Front half of the hard core in a padded, talking fur ball; 150,000 a year, indoors. Datum in mm: x across, y backwards from the parting, z up from the floor.

- Eyes at x ±17, z 43: display 20.1 across, 1.8 thick, glass at y −31.5, with an 8 wide ledge reaching 12.2 down; its flat tail, 8 ways at 0.5 pitch, leaves backwards 11.2 below the eye's centre. Lens flange 20.1 across, y −34 to −32.5; ears to radius 11.4 left, right and above.
- Each eye's surround hooks in at y −26 by four tabs, 8 wide, outer radius 11.8, 38° off horizontal. Pull: 90 N.
- Fur turns in round each surround: 26.6 across, y −37 to −34.
- Microphone boots, 6.2 x 3: x ±11, z 64, fronts at y −19.5.
- Eye board: screws x ±17, z 51.8, face y −21.
- Chassis wings, 70.8 over both and 2 thick, underside z 31, reaching y −9; screws x ±32.6, z 38.5, face y −1.5.
- Rear half: screws x ±22, z 62; x ±15, z 20.
- All screws: 2 mm tapping, reaching 4 to 5.5 into the shell.
- Leads enter at x 0, z 67 and x 8, z 22.

Eyes, microphones, boards and screws all lie along y, so one straight pull can form the whole shell. At this volume that means injection moulding, in ABS, with 2 mm walls.

Each eye gets a tube, 29 across at its mouth. A 20.4 pocket centres display and lens, and a 26.6 counterbore takes the turned-in fur. Slots let the surround's tabs through the floor, and ledges behind it catch the barbs. At 90 N each tab carries 22.5 N on a lap of about 0.4 x 8, or 7 MPa. The slots are ramped, so the tabs bend inwards on the way in.

Notches for the lens's ears end 0.4 behind them, so a knock goes into the shell and not into the display.

The chassis runs in tapered side slots with 0.2 of play. Screw bosses are 4.4 across; those for the rear half and the chassis are cored from outside, so that they cool evenly. A lip, 0.9 thick and 1.5 high, locates the rear half.

The model, in CadQuery:

```python
"""Front shell."""

import math
import cadquery as cq

FRONT = -1  # the halves part on y = 0
DRAFT, PIN_DRAFT, LEAD_IN = 1, 0.6, 0.3
VESTIGE = 0.5  # the most that a cut gate stands proud
WITHIN, BEYOND = 12, 50  # distances from the parting: well inside the core, and clear of the coat
CORE = {"half": 40, "mid": 39, "up": (38, 2.3), "down": (27, 2.6), FRONT: (30, 2.4, 4)}
CLOTH = 0.3
EYE_X, EYE_Z, EYE_Y = 17, 43, -35  # EYE_Y: the face of a rim, RIM_T thick, that lies on the lens's flange
EYES = [(-EYE_X, EYE_Z), (EYE_X, EYE_Z)]
SURROUND_D = 26
RIM_T = 1
LENS_FLANGE_T = 1.5
LENS_EAR_W = 3
LENS_EAR_R = 11.4
RING_SQUEEZED = 1
DISPLAY_T = 1.8
LEDGE_W = 8
LEDGE_REACH = 12.2
TUBE_D = 29
TUBE_BORE = 25.6
EYE_POCKET = 20.4
CUFF_D, CUFF_H = SURROUND_D + 2 * CLOTH, 3  # the cloth is turned down into the tube's mouth and glued there: a lap of 3.9 with its lip
TUBE_CORE = (23.2, 10, 2.8)  # above each display the tube's wall is cored from behind: inner diameter, width, depth
TAIL_SLOT, TAIL_DROP = (6, 1.4), 11.2
TAB_W = 8
TAB_R = 11.8
TAB_ANGLES = (38, 142)
SLOT_RAMP, CATCH_T, EYE_CATCH = 5, 1.4, -26  # ramps bend the tabs in, clear of lens and display, until the barbs catch
OVERTRAVEL = 0.4
EYE_LAND = EYE_Y + RIM_T  # the floor of the tube's mouth
DISPLAY_Y = EYE_LAND + LENS_FLANGE_T + RING_SQUEEZED
FLOOR = 1.5
EYE_FLOOR = DISPLAY_Y + DISPLAY_T + FLOOR  # the back of the display's pocket
WALL = 2
RIB = 1.2
TONGUE_H = 1.5
TONGUE_T = 0.9
PILOT_D = 1.5
PILOT_DEEP = 6.2
BOSS_D = 4.4
BOSS_CORE = 2.4
BOSS_RIB = 10
SHELL_SCREWS = [(-22, 62), (22, 62), (-15, 20), (15, 20)]
RAIL_X, RAIL_DEEP, RAIL_PLAY, RAIL_LEAD = 32.5, 9, 0.2, 0.6  # the rails guide the carrier in; two screws clamp its lugs to the front shell
LUG_X = 32.6
LUG_Z = 38.5
LUG_Y = -1.5
LUG_SCREWS = [(-LUG_X, LUG_Z), (LUG_X, LUG_Z)]
BROW_HOLE, CHIN_HOLE, LEAD_HOLE = (0, 67), (8, 22), 3  # the leads from the padding come in here, before their contacts go into the plugs
CARRIER = (58, 38, 2)
CARRIER_Z = 31
WING_X = 35.4
EYE_BOARD_Y = -21
EYE_BOARD_Z = 47
EYE_HOLES = [(-EYE_X, -4.8), (EYE_X, -4.8)]
MICS = [(-11, 64), (11, 64)]
MIC_SEAT = -19.5
MIC_HOLE = 1.2
MIC_WELL = 4.6
BOOT_D = 6.2
BOOT_H = 3
BOOT_GRIP = 0.2


def pins(spots, d, y0, y1, draft=DRAFT):
    """Round bosses or holes along y at the spots (x, z): d across at y0, growing by the draft toward y1."""
    long, way = abs(y1 - y0), cq.Vector(0, 0, y0 - y1)
    if draft:
        pin = cq.Solid.makeCone(d / 2, d / 2 + long * math.tan(math.radians(draft)), long, dir=way)
    else:
        pin = cq.Solid.makeCylinder(d / 2, long, dir=way)
    return cq.Workplane("XZ", origin=(0, y0, 0)).pushPoints(spots).eachpoint(lambda loc: pin.moved(loc), True)


def bores(spots, d, floor, mouth, draft=DRAFT):
    """Blind holes along y, like pins, with a lead-in chamfer at the mouth."""
    start = mouth - math.copysign(LEAD_IN, mouth - floor)
    wide = d + 2 * abs(start - floor) * math.tan(math.radians(draft))
    return pins(spots, d, floor, start, draft).union(pins(spots, wide, start, mouth, 45))


def bars(spots, size, y0, y1, draft=DRAFT, r=0):
    """Ribs, pockets or slots along y, like pins: size is (wide, high) at y0, r the corner radius."""
    def outline(more):
        sketch = cq.Sketch().rect(size[0] + 2 * more, size[1] + 2 * more)
        return sketch.vertices().fillet(r + more) if r else sketch
    more = abs(y1 - y0) * math.tan(math.radians(draft))
    end = cq.Location(cq.Vector(0, 0, y0 - y1))
    bar = cq.Workplane().placeSketch(outline(0), outline(more).moved(end)).loft(ruled=True).val()
    return cq.Workplane("XZ", origin=(0, y0, 0)).pushPoints(spots).eachpoint(lambda loc: bar.moved(loc), True)


def reach(a, b, fullness, angle):
    """The radius of an oval with the half axes a and b; fullness 2 is an ellipse."""
    return (abs(math.cos(angle) / a) ** fullness + abs(math.sin(angle) / b) ** fullness) ** (-1 / fullness)


def girth(shape, inset, turn):
    high, fullness = shape["up" if math.sin(turn) > 0 else "down"]
    return reach(shape["half"] - inset, high - inset, fullness, turn)


def section(shape, inset, y=0, share=1, rise=0):
    """The outline across a ball, as a share of its widest one."""
    points = []
    for a in range(-90, 270, 15):
        t = math.radians(a)
        r = share * girth(shape, inset, t)
        points.append(cq.Vector(r * math.cos(t), y, shape["mid"] + rise + r * math.sin(t)))
    pull = (points[1] - points[0]).Length
    tangents = [cq.Vector(pull, 0, 0), cq.Vector(-pull, 0, 0)]
    halves = [(points[:13], tangents), (points[12:] + points[:1], tangents[::-1])]
    return cq.Wire.assembleEdges(
        [cq.Edge.makeSpline(half, tangents=ends, parameters=list(range(13)), scale=False) for half, ends in halves]
    )


def dome(shape, side, inset=0):
    """Half a ball, lofted from the parting to its pole; it leans in from the parting by the draft."""
    deep, fullness, rise = shape[side]
    rings = []
    for step in range(13):
        lat = math.radians(step * 7.25)
        share, out = (reach(1, 1, fullness, lat) * f(lat) for f in (math.cos, math.sin))
        rings.append(section(shape, inset, side * (deep - inset) * out, share * (1 - 1.5 * math.radians(DRAFT) * out), rise * out**2))
    return cq.Workplane(obj=cq.Solid.makeLoft(rings))


def add_rails(room, side):
    """Takes the carrier's slots out of a shell's room: a channel on each flank."""
    middle, wide = CARRIER_Z + CARRIER[2] / 2, CORE["half"] - RAIL_X + 1
    flanks = [(hand * (RAIL_X + wide / 2), middle) for hand in (-1, 1)]
    slot = (2 * (WING_X + RAIL_PLAY), CARRIER[2] + RAIL_PLAY)
    return (
        room
        .cut(bars(flanks, (wide, CARRIER[2] + 2 * (RIB + RAIL_PLAY)), side * WALL, side * BEYOND, PIN_DRAFT))
        .union(bars([(0, middle)], slot, side * (RAIL_DEEP + RAIL_PLAY), side, PIN_DRAFT))
        .union(bars([(0, middle)], slot, side * (WALL + RAIL_LEAD), side * WALL, 45))  # lead-in
    )


def rail_cores(side):
    """Behind its slot, each channel is cored from outside."""
    wide = CORE["half"] - RAIL_X
    flanks = [(hand * (RAIL_X + FLOOR + wide / 2), CARRIER_Z + CARRIER[2] / 2) for hand in (-1, 1)]
    return bars(flanks, (wide, CARRIER[2]), side * (RAIL_DEEP + RAIL_PLAY + FLOOR), side * BEYOND, PIN_DRAFT)


def boss_ribs(side):
    """A rib from each of the four screw bosses to the wall above or below it."""
    spots = [(x, z + math.copysign(BOSS_RIB / 2 + PILOT_D, z - CORE["mid"])) for x, z in SHELL_SCREWS]
    return bars(spots, (RIB, BOSS_RIB), side * WALL, side * BEYOND, PIN_DRAFT)


def at_tabs(eye, ring, wide, y0, y1):
    """The four arcs of a ring round an eye that lie in line with its surround's tabs."""
    band = bars([eye], (TUBE_D, wide), y0, y1)
    one, other = (band.rotate((eye[0], 0, eye[1]), (eye[0], 1, eye[1]), angle) for angle in TAB_ANGLES)
    return ring.intersect(one.union(other))


def tab_slots(eye):
    """The slots for the tabs, through the floor of an eye tube."""
    ring = pins([eye], 2 * TAB_R + 0.1, EYE_FLOOR, EYE_LAND - 1, SLOT_RAMP).cut(pins([eye], EYE_POCKET - 1, EYE_LAND - 2, EYE_FLOOR + 1))
    return at_tabs(eye, ring, TAB_W + 0.2, EYE_FLOOR, EYE_LAND - 1)


def tab_ledges(eye):
    """What the barbs catch on, behind that floor."""
    ring = pins([eye], 2 * (TAB_R + CATCH_T), EYE_CATCH, EYE_FLOOR - 1).cut(pins([eye], 2 * TAB_R + 0.1, EYE_FLOOR - 1, EYE_CATCH, PIN_DRAFT))
    return at_tabs(eye, ring, TAB_W, EYE_CATCH, EYE_FLOOR - 1)


def tube_core(eye):
    """An arc of groove between the two upper tabs."""
    inner, wide, deep = TUBE_CORE
    ring = pins([eye], TUBE_BORE - 0.2, EYE_FLOOR - deep, EYE_FLOOR).cut(pins([eye], inner, EYE_FLOOR, EYE_FLOOR - deep))
    return ring.intersect(bars([(eye[0], eye[1] + inner / 2)], (wide, inner / 2), EYE_FLOOR - deep, EYE_FLOOR))


def lens_seats():
    """Notches for each lens's ears: left, right and above. The ears land only under a push or a knock; those at the sides have room for the lens's gate."""
    wide, long, seat = LENS_EAR_W + 0.3, LENS_EAR_R + VESTIGE + 0.2, EYE_LAND + LENS_FLANGE_T + OVERTRAVEL
    above = [(x, z + LENS_EAR_R - 1) for x, z in EYES]
    return bars(EYES, (2 * long, wide), seat, EYE_LAND - 1).union(bars(above, (wide, 2.4), seat, EYE_LAND - 1))


def front_outside():
    ledges = [(x, z - LEDGE_REACH / 2) for x, z in EYES]
    tails = [(x, z - TAIL_DROP) for x, z in EYES]
    outside = (
        dome(CORE, FRONT)
        .union(pins(EYES, TUBE_D, EYE_LAND - CUFF_H, -WITHIN))
        .cut(bores(EYES, CUFF_D, EYE_LAND, EYE_LAND - CUFF_H, 0))
        .cut(bores(EYES, EYE_POCKET, DISPLAY_Y + DISPLAY_T, EYE_LAND))
        .cut(bars(ledges, (LEDGE_W + 0.3, LEDGE_REACH + 0.3), DISPLAY_Y + DISPLAY_T, EYE_LAND - 1, r=1))
        .cut(bars(tails, TAIL_SLOT, EYE_FLOOR, DISPLAY_Y))
    )
    for eye in EYES:
        outside = outside.cut(tab_slots(eye))
    return (
        outside
        .cut(lens_seats())
        .cut(rail_cores(FRONT))
        .cut(pins(MICS, MIC_WELL, MIC_SEAT - FLOOR, -BEYOND))
        .cut(pins(MICS, MIC_HOLE, MIC_SEAT, -BEYOND, 0))
        .cut(pins(SHELL_SCREWS, BOSS_CORE, -PILOT_DEEP - FLOOR, -BEYOND, PIN_DRAFT))  # the bosses are cored from outside
        .cut(pins(LUG_SCREWS, BOSS_CORE, LUG_Y - PILOT_DEEP - FLOOR, -BEYOND, PIN_DRAFT))
        .cut(pins([BROW_HOLE, CHIN_HOLE], LEAD_HOLE, -WITHIN, -BEYOND))
    )


def front_room():
    board_bosses = [(x, EYE_BOARD_Z - y) for x, y in EYE_HOLES]
    lug_ribs = [(x + math.copysign(BOSS_RIB / 2 + PILOT_D, x), z) for x, z in LUG_SCREWS]
    room = dome(CORE, FRONT, WALL).union(pins(EYES, TUBE_BORE, EYE_FLOOR, -WITHIN))
    for eye in EYES:
        room = room.union(tube_core(eye)).cut(tab_ledges(eye))
    room = (
        room
        .cut(pins(board_bosses, BOSS_D, EYE_BOARD_Y, EYE_FLOOR - 1))
        .union(bores(board_bosses, PILOT_D, EYE_BOARD_Y - PILOT_DEEP, EYE_BOARD_Y, PIN_DRAFT))
        .cut(pins(SHELL_SCREWS, BOSS_D, 0, -BEYOND, PIN_DRAFT))
        .cut(boss_ribs(FRONT))
        .union(bores(SHELL_SCREWS, PILOT_D, -PILOT_DEEP, 0, PIN_DRAFT))
        .cut(pins(MICS, BOOT_D + 2 * RIB, MIC_SEAT + BOOT_H, -BEYOND))
        .union(bores(MICS, BOOT_D - BOOT_GRIP, MIC_SEAT, MIC_SEAT + BOOT_H, 0))
    )
    return (
        add_rails(room, FRONT)
        .cut(pins(LUG_SCREWS, BOSS_D, LUG_Y, -BEYOND, PIN_DRAFT))
        .cut(bars(lug_ribs, (BOSS_RIB, RIB), -WALL, -BEYOND, PIN_DRAFT))
        .union(bores(LUG_SCREWS, PILOT_D, LUG_Y - PILOT_DEEP, LUG_Y, PIN_DRAFT))
    )


def tongue():
    lip = cq.Solid.extrudeLinear(section(CORE, WALL - TONGUE_T), [section(CORE, WALL)], cq.Vector(0, TONGUE_H, 0))
    return cq.Workplane(obj=lip)


result = front_outside().cut(front_room()).union(tongue())
```
